The removable floor of a drone's petal hopper is screwed up into small anchors in the corner between the end walls and their inward rims, and this is that anchor. Each M3 floor screw stands 10 mm in from the floor's outer edge; the 0.8 mm floor and the 1 mm plastic rim lie below the anchor, the 1 mm wall leans 21.5° inward from upright, and the end of a beam comes within 8 mm of the screw on the inner side. Allow 30 N of downward pull at each, with repeated removal of the screw from below, where no one can reach a loose nut; 480 a year.

A thread in 1 mm plastic would strip, and a loose nut cannot be held. The cleat therefore carries a clinch nut in a 4.2 mm hole and spreads the pull into the wall.

It is an angle of 1 mm 5052, laser-cut and bent once, 22 mm wide. The foot lies on the rim and runs from 5.5 mm inside the screw, clear of the beam, to a heel 8.2 mm outside it, where the inner face of the wall begins. The other leg is 16 mm long and leans 21.5° back over the foot, so it lies flat on the wall.

That leg is glued on. Over the 22 x 13 mm that lie flat above the bend, 30 N is about 0.1 MPa in shear. The screw also pulls 4.7 mm inside the middle of the glue: those 140 N mm, with the 11 N that act square to the wall, peel at the leg's top edge with about 0.27 MPa, even if the rim carries nothing. A structural adhesive bears several MPa, so the joint's strength depends on clean surfaces and not on area. Tumbling takes off the sharp edges before gluing.

CAD program (build123d, mm):

```python
"""End cleat."""

import math
from build123d import *

CLINCH_HOLE = 4.2
FLOOR_T = 0.8
WALL_T = 1
FRONT_LEAN = 21.5
FLOOR_EDGE = 10
CLEAT_T, CLEAT_L, CLEAT_H, CLEAT_TOE = 1, 22, 16, 5.5


def sin(a):
    return math.sin(math.radians(a))


def cos(a):
    return math.cos(math.radians(a))


def tan(a):
    return math.tan(math.radians(a))


def polar(r, a, about=(0, 0)):
    return about[0] + r * cos(a), about[1] + r * sin(a)


def bent(points, t, r):
    """Section of a bent sheet: t thick to the left of the line through the points, inside radius r."""
    line = [Vector(*p) for p in points]
    ways = [(b - a).normalized() for a, b in zip(line, line[1:])]
    lefts = [Vector(-w.Y, w.X) for w in ways]
    mitres = [lefts[0], *[(a + b) / (1 + a.dot(b)) for a, b in zip(lefts, lefts[1:])], lefts[-1]]
    other = [p + m * t for p, m in zip(line, mitres)]
    with BuildSketch() as section:
        Polygon(*line, *reversed(other), align=None)
        for k in range(1, len(line) - 1):
            inner, outer = (other[k], line[k]) if ways[k - 1].cross(ways[k]).Z > 0 else (line[k], other[k])
            fillet(section.vertices().sort_by_distance(inner)[0], r)
            fillet(section.vertices().sort_by_distance(outer)[0], r + t)
    return section.sketch


UP = (Align.CENTER, Align.CENTER, Align.MIN)
lean = FRONT_LEAN

heel = (FLOOR_EDGE - (FLOOR_T + WALL_T) * tan(lean) - WALL_T / cos(lean), 0)
with BuildPart() as angle:
    extrude(Plane.XZ * bent([(-CLEAT_TOE, 0), heel, polar(CLEAT_H, 90 + lean, heel)], CLEAT_T, CLEAT_T), CLEAT_L / 2, both=True)
    Cylinder(CLINCH_HOLE / 2, CLEAT_T, align=UP, mode=Mode.SUBTRACT)

result = angle.part
```
